Each cell of a sealed lead-acid battery breathes out through a plastic tube, and needs a one-way closure on it. The tube is 14 mm across and stands 8 mm up from the floor of a round well 20 mm wide; its top 1.5 mm narrows to 12.4 mm at the rim. A porous disc covers the well 1.5 mm above the rim. Gas has to escape somewhere between 3.4 and 34 kPa, and air must not get back in. Acid mist and years of slight pressure are the normal conditions, and 600,000 are needed a year.

A plain rubber cup pulled over the tube is seal, spring and valve in one. EPDM resists the acid, and compression moulding suits so simple a shape.

The bore is 13.2 mm, so the 14 mm tube stretches it by 6%. With a wall of 0.8 mm and rubber of 50 Shore A (about 2.5 MPa), the grip is 2.5 × 0.06 × 0.8 / 7 = 0.017 MPa. Gas should lift the skirt near 17 kPa, in the middle of the range; this needs testing.

The skirt reaches 5.7 mm below the rim. The tube's narrow top leads it on, and the lower 4.2 mm seals on the full diameter. It ends 2.3 mm above the well's floor, so gas can leave under the hem. The crown is 0.8 mm thick and stays 0.7 below the disc, which keeps the cup from climbing off.

The part in build123d (millimetres):

```python
"""Valve cup. Its bore is smaller than the tube that it grips; z = 0 lies on the tube's rim."""

from build123d import *

CUP_BORE, CUP_WALL, CUP_H = 13.2, 0.8, 6.5  # in 50 Shore A it opens at about 17 kPa

with BuildPart() as cup:
    with BuildSketch(Plane.XY.offset(CUP_WALL)):
        Circle(CUP_BORE / 2 + CUP_WALL)
    extrude(amount=-CUP_H)
    fillet(cup.edges().sort_by(Axis.Z)[-1], 0.8)
    with BuildSketch():
        Circle(CUP_BORE / 2)
    extrude(amount=-CUP_H, mode=Mode.SUBTRACT)

result = cup.part
```
